Under each rotor pod of a toy quadcopter an open gear pair needs covering, to keep out fingers, hair and carpet fluff. Depths count from the pod's lower rim, which has a radius of 11.7 mm round the rotor axis and 8.7 mm round the motor axis, 10.5 mm inboard. Fixing bosses end level with the rim, 15 mm outboard and 21 mm inboard of the rotor axis. The large gear is 18.4 mm across and reaches 8.5 mm down; the rotor shaft's head ends at 9.2 mm and the motor's shaft at 9.5 mm. Warm air from the motor must leave below. When a rotor is changed, the loose shaft is pressed down and must not drop away. The part meets hard floors in falls from 1 m. 400,000 a year.

A cup in moulded polypropylene follows the pod's outline and gives under a blow instead of cracking. It is 11 mm deep with a 0.8 mm wall, so its floor clears the motor's shaft by 0.7 mm. The sides lean in by 5 degrees for release from the mould and still leave about 1 mm round the gear.

Two ears, 1.2 mm thick, reach the bosses outboard and inboard, each with a 1.7 mm screw hole. With two screws out, the whole gear pair is open for cleaning.

A pip 2 mm across stands 0.6 mm up from the floor under the rotor shaft. It ends 0.4 mm below the shaft's head, so nothing rubs in flight; with the rotor off, the shaft sinks onto it and can be pushed against.

Air leaves by three slots, 8 x 1.4 mm, under the motor and six 2.8 mm holes round the shaft. These are too small for a finger, but left open they would miss the need to keep out hair and fluff: both can pass a 2.8 mm hole and wind into the gears. So polypropylene gauze with 0.2 mm openings is welded inside the floor over all nine vents and cut out round the pip. At 0.2 mm thick it still clears the motor's shaft by 0.5 mm, but it covers part of the vents' 69 mm², so the motor's heat must be measured with it in place.

Hair can still reach the gears from above, through the pod's own air openings: nine holes on top and six slots in its flanks, up to 2 mm wide. The pod's designer is asked to put the same gauze over these, and it must be in place when the heat is measured.

The model, in CadQuery, shows the gauze as a plain sheet, without its openings:

```python
"""Motor cover, as it hangs under the pod. The origin is on the rotor axis, 8.5 mm above the pod's lower rim; x points outboard and z up."""

from math import radians, sqrt, tan
import cadquery as cq

POD_R = 12
POD_TAIL_R = 9
POD_BOTTOM = -8.5
POD_DRAFT = 2
POD_EDGE = 2.5
COVER_SCREWS = ((15, 0), (-21, 0))
SMALL_SCREW = dict(d=1.4, length=4, head=2.7, high=1.15, pilot=1.1, clear=1.7, boss=3)
SCREW_FLOOR = 1.2
MODULE = 0.3
GEAR_TEETH = 60
PINION_TEETH = 10
CENTRES = MODULE * (GEAR_TEETH + PINION_TEETH) / 2
GEAR_Z = -17
SHAFT_D = 2
SHAFT_HEAD_H = 0.7
COVER_Z, COVER_DRAFT, COVER_WALL, SHAFT_DROP = -19.5, 5, 0.8, 0.4
GAUZE_T, GAUZE_INSET = 0.2, 3.6  # the inset from the pod's outline keeps the gauze on the flat of the floor


def lean(height, angle):
    return abs(height) * tan(radians(angle))


def level(z):
    return cq.Workplane("XY", origin=(0, 0, z))


def pin(d, start, end):
    return level(start).circle(d / 2).extrude(end - start)


def teardrop(inset, z):
    """A pod in plan: round the rotor shaft and round the motor."""
    big, small, slope = POD_R - inset, POD_TAIL_R - inset, (POD_R - POD_TAIL_R) / CENTRES
    u, v = -slope, sqrt(1 - slope**2)
    return (
        level(z)
        .moveTo(big * u, -big * v)
        .threePointArc((big, 0), (big * u, big * v))
        .lineTo(small * u - CENTRES, small * v)
        .threePointArc((-small - CENTRES, 0), (small * u - CENTRES, -small * v))
        .close()
    )


def cover_cup(inset=0.0):
    """The pod's outline at its lower rim, leaning in by the draft on its way down to a rounded edge."""
    return (
        teardrop(lean(POD_BOTTOM, POD_DRAFT) + inset, POD_BOTTOM)
        .extrude(COVER_Z + inset - POD_BOTTOM, taper=COVER_DRAFT)
        .faces("<Z")
        .edges()
        .fillet(POD_EDGE - inset)
    )


screw_bar = (
    level(POD_BOTTOM - SCREW_FLOOR)
    .center((COVER_SCREWS[0][0] + COVER_SCREWS[1][0]) / 2, 0)
    .slot2D(COVER_SCREWS[0][0] - COVER_SCREWS[1][0] + 4.4, 4.4)
    .extrude(SCREW_FLOOR)
)
cover = cover_cup().union(screw_bar).cut(cover_cup(COVER_WALL))

# Gauze over the vents, welded in after moulding; its 0.2 mm openings are not drawn
floor = COVER_Z + COVER_WALL
cover = (
    cover.union(teardrop(GAUZE_INSET, floor).extrude(GAUZE_T))
    .cut(pin(SHAFT_D + 1, floor, floor + GAUZE_T))  # clear of the pip
    .union(pin(SHAFT_D, floor, GEAR_Z - SHAFT_HEAD_H - SHAFT_DROP))  # backs the shaft while a propeller is changed
)

screw_holes = (
    level(POD_BOTTOM)
    .pushPoints(COVER_SCREWS)
    .circle(SMALL_SCREW["clear"] / 2)
    .extrude(-SCREW_FLOOR)
)
cover = cover.cut(screw_holes)

# cooling slots
motor_vents = (
    level(COVER_Z)
    .center(-CENTRES, 0)
    .rarray(2.8, 1, 3, 1)
    .slot2D(8, 1.4, 90)
    .extrude(COVER_WALL)
)
gear_vents = level(COVER_Z).polarArray(5, 30, 360, 6).circle(1.4).extrude(COVER_WALL)
cover = cover.cut(motor_vents).cut(gear_vents)

result = cover
```
